In a manipulator's clamp, a sliding crosshead pulls the lever of each gripping arm through a pair of links, one above and one below. The pins are 109.75 mm thick and 220 mm apart. One link takes up to 670 kN in tension, and swings about 11° as the arms close. Above and below the 180 mm thick crosshead there are 63 mm to the housing, which must also hold the pins' heads, 8 mm thick with M12 screws 12 mm high. Guide rails pass 118 mm from the pins' axes at the closest. Each pin's head is held to the link by one M12 screw, 73 mm from the pin's axis. Twelve a year.

Height is short, so the link must be thin and strong: 38.1 mm plate of 42CrMo4, plasma cut to a plain slot shape. With head and screw it takes about 59 of the 63 mm.

Its width of 230 mm uses nearly all the room beside the rails, with 3 mm left at the closest point. Beside the 110 mm eye that gives 120 × 38.1 mm, and 670 kN stresses it with 147 MPa. The pin bears with about 164 MPa, which is the reason for alloy steel.

Both eyes are milled in one set-up, so that the upper and lower links of a pair share the load. The two M12 holes lie between the eyes, 12 mm clear of each bore. The link is symmetrical, so one piece serves all four places.

The model, in build123d:

```python
"""Clamp link."""

from math import cos, radians, sin, tan
from build123d import *

HEAVY = 38.1
LEAD_IN = 1
LINK_L = 220
LINK_PIN = 110
LINK_W = 230


def corners(points, closed=True):
    """Lines through the points; a point's third number rounds that corner."""
    spots, stops = [Vector(p[0], p[1]) for p in points], []
    for k, (here, p) in enumerate(zip(spots, points)):
        if len(p) < 3:
            stops.append([here])
            continue
        a, b = (spots[k - 1] - here).normalized(), (spots[(k + 1) % len(spots)] - here).normalized()
        half = radians(a.get_angle(b)) / 2
        stops.append([here + a * (p[2] / tan(half)), here + (a + b).normalized() * (p[2] / sin(half) - p[2]), here + b * (p[2] / tan(half))])
    edges = []
    for k, stop in enumerate(stops):
        if len(stop) == 3:
            edges.append(Edge.make_three_point_arc(*stop))
        if closed or k + 1 < len(stops):
            edges.append(Edge.make_line(stop[-1], stops[(k + 1) % len(stops)][0]))
    return edges


def outline(points, origin=(0, 0)):
    """A plate's outline, drawn about the given origin."""
    face = Face(Wire(corners([(p[0] - origin[0], p[1] - origin[1], *p[2:]) for p in points])))
    return face if face.normal_at().Z > 0 else -face


def bore_tool(d, z0, z1, low=LEAD_IN, high=LEAD_IN):
    """A bore along z, with a chamfer or weld groove of that size at each mouth."""
    wall = [(d / 2 + low, z0)] * bool(low) + [(d / 2, z0 + low), (d / 2, z1 - high)] + [(d / 2 + high, z1)] * bool(high)
    with BuildPart() as tool:
        revolve(Plane.XZ * outline([(0, z0), *wall, (0, z1)]), Axis.Z)
    return tool.part


def ring_of(pcd, count, start=0):
    return [(pcd / 2 * cos(radians(start + 360 * k / count)), pcd / 2 * sin(radians(start + 360 * k / count))) for k in range(count)]


CUT = Mode.SUBTRACT


def head_screws(pin, count=2):
    """Where the screws through a pin's head stand."""
    return ring_of(pin + 36, count)


with BuildPart() as link:
    with BuildSketch():
        SlotCenterToCenter(LINK_L, LINK_W)
    extrude(amount=HEAVY / 2, both=True)
    with GridLocations(LINK_L, 0, 2, 1):
        add(bore_tool(LINK_PIN, -HEAVY / 2, HEAVY / 2, high=0), mode=CUT)
    with GridLocations(LINK_L - 2 * head_screws(LINK_PIN)[0][0], 0, 2, 1):  # for the pins' heads
        Cylinder(6, HEAVY, mode=CUT)

result = link.part
```
